The rear of a potted M12 sensor needs a closure that also serves as its signal lamp. Positions count backwards from the barrel's rear end.

- Barrel: 9.4 mm bore, 10.6 mm outside. The closure must hold itself there while liquid resin is poured and cures.
- Board: 0.8 mm thick, 7.8 mm wide, forked round the cable, ending at 3 mm; its last 1 mm narrows to 6.8 mm. Guide it on the axis, though it arrives slightly off.
- Two LEDs, one on each side of the board, at 0.1 to 1.5 mm. Their light must show all round.
- Cable: 4 mm across, on the axis, with its jacket starting 3 mm inside the barrel. At least 6 mm of jacket must lie in resin, which takes an 80 N pull.
- Resin enters here, under vacuum, with the sensor standing face down.
- Room: 12 mm across, 12 mm long behind the barrel.
- Make 100,000 yearly.

Translucent PA6 passes and spreads the LEDs' light, and is tough enough for a press fit. The cap is injection moulded.

Its 3 mm plug is 9.48 mm across and seals the bore against liquid resin. Eight small ribs reach 9.7 mm and crush as they enter, which holds the cap until the resin cures. A shoulder 10.8 mm across stops on the barrel.

Inside, two grooves take the board's edges. They are 1.1 mm wide and flare to 1.9 mm at the mouth, to catch a board that is off centre. The room ends 3.6 mm behind the barrel, so 6.6 mm of jacket is bedded and 80 N puts 1 MPa on the bond. A 4 mm hole through a short boss centres the cable, with a lead-in at each end.

The 1.6 mm fill port opens on a flat side of the board, clear of the grooves. Its edge lies 0.1 mm from the room's end, the highest point during filling. A side pin forms it.

CAD program (CadQuery, mm):

```python
"""End cap. Z runs backwards from the sensing face, so the barrel's rear end is at z = 48."""

import cadquery as cq

DRAFT = 0.5
BARREL_END = 48
BORE_D = 9.4
CUP_PLAY = 0.1
PRESS = 0.08
BEAD_RAMP = 0.6
CAP_D, CAP_END, CAP_R, CAP_TAPER, BOSS_D, BOSS_END = 10.8, 52.7, 0.8, 1.5, 6, 54
CAP_BORE, CAP_FLOOR, PORT_D, PORT_Z = 7.4, 51.6, 1.6, 50.7
SPIGOT_L, RIBS, RIB_D, RIB_RAMP, RIB_PRESS = 3, 8, 0.6, 1, 0.3
CABLE_MOUTH, CABLE_LEAD, GROOVE_MOUTH, GROOVE_LEAD = 4.5, 0.6, 1.9, 1.5  # lead-ins for cable and board
BOARD_W = 7.8
BOARD_T = 0.8
GROOVE_PLAY = 0.3
CABLE_D = 4


def turned(points):
    """A solid of revolution about Z from its (radius, z) profile."""
    return cq.Workplane("XZ").polyline(points).close().revolve(360, (0, 0), (0, 1))


def spigot():
    """The cap's plug: its body keeps the liquid resin in, and crush ribs grip; all end in a ramp."""
    rib_l = SPIGOT_L - BEAD_RAMP - RIB_RAMP
    plug = turned([
        (0, 0),
        ((BORE_D + PRESS) / 2, 0),
        ((BORE_D + PRESS) / 2, SPIGOT_L - BEAD_RAMP),
        ((BORE_D - CUP_PLAY) / 2, SPIGOT_L),
        (0, SPIGOT_L),
    ])
    rib = turned([
        (0, 0),
        (RIB_D / 2, 0),
        (RIB_D / 2, rib_l),
        (RIB_D / 6, rib_l + RIB_RAMP),
        (0, rib_l + RIB_RAMP),
    ]).val()
    ribs = (
        cq.Workplane("XY")
        .polarArray((BORE_D + RIB_PRESS - RIB_D) / 2, 180 / RIBS, 360, RIBS)
        .eachpoint(lambda loc: rib.moved(loc), True)
    )
    return plug.union(ribs)


def cap_room():
    """The inside of the end cap, with flared grooves for the board and a hole that slides on the cable."""
    mouth = BARREL_END - SPIGOT_L
    room = (
        cq.Workplane("XY", origin=(0, 0, mouth))
        .circle(CAP_BORE / 2)
        .extrude(CAP_FLOOR - mouth, taper=DRAFT)
        .edges(">Z")
        .fillet(CAP_R / 2)
    )
    groove = (
        cq.Workplane("XY", origin=(0, 0, mouth))
        .rect(BOARD_W + GROOVE_PLAY, BOARD_T + GROOVE_PLAY)
        .extrude(CAP_FLOOR - mouth, taper=DRAFT)
    )
    flare = (
        cq.Workplane("XY", origin=(0, 0, mouth))
        .rect(BOARD_W + GROOVE_PLAY, GROOVE_MOUTH)
        .workplane(offset=GROOVE_LEAD)
        .rect(BOARD_W, BOARD_T)
        .loft()
    )
    cable_hole = turned([
        (0, CAP_FLOOR),
        (CABLE_MOUTH / 2, CAP_FLOOR),
        (CABLE_D / 2, CAP_FLOOR + CABLE_LEAD),
        (CABLE_D / 2, BOSS_END - CABLE_LEAD),
        (CABLE_MOUTH / 2, BOSS_END),
        (0, BOSS_END),
    ])
    return room.union(groove).union(flare).union(cable_hole)


cap = (
    cq.Workplane("XY", origin=(0, 0, BARREL_END))
    .circle(CAP_D / 2)
    .extrude(CAP_END - BARREL_END, taper=CAP_TAPER)
    .edges(">Z")
    .fillet(CAP_R)
)
boss = (
    cq.Workplane("XY", origin=(0, 0, CAP_END))
    .circle(BOSS_D / 2)
    .extrude(BOSS_END - CAP_END, taper=CAP_TAPER)
)
cap = cap.union(boss).edges(">Z").fillet(CAP_R / 2)
cap = cap.union(spigot().rotate((0, 0, 0), (1, 0, 0), 180).translate((0, 0, BARREL_END)))
cap = cap.cut(cap_room())

# fill port toward -Y, on a flat side of the board
port = cq.Workplane("XZ").center(0, PORT_Z).circle(PORT_D / 2).extrude(CAP_D)

result = cap.cut(port)
```
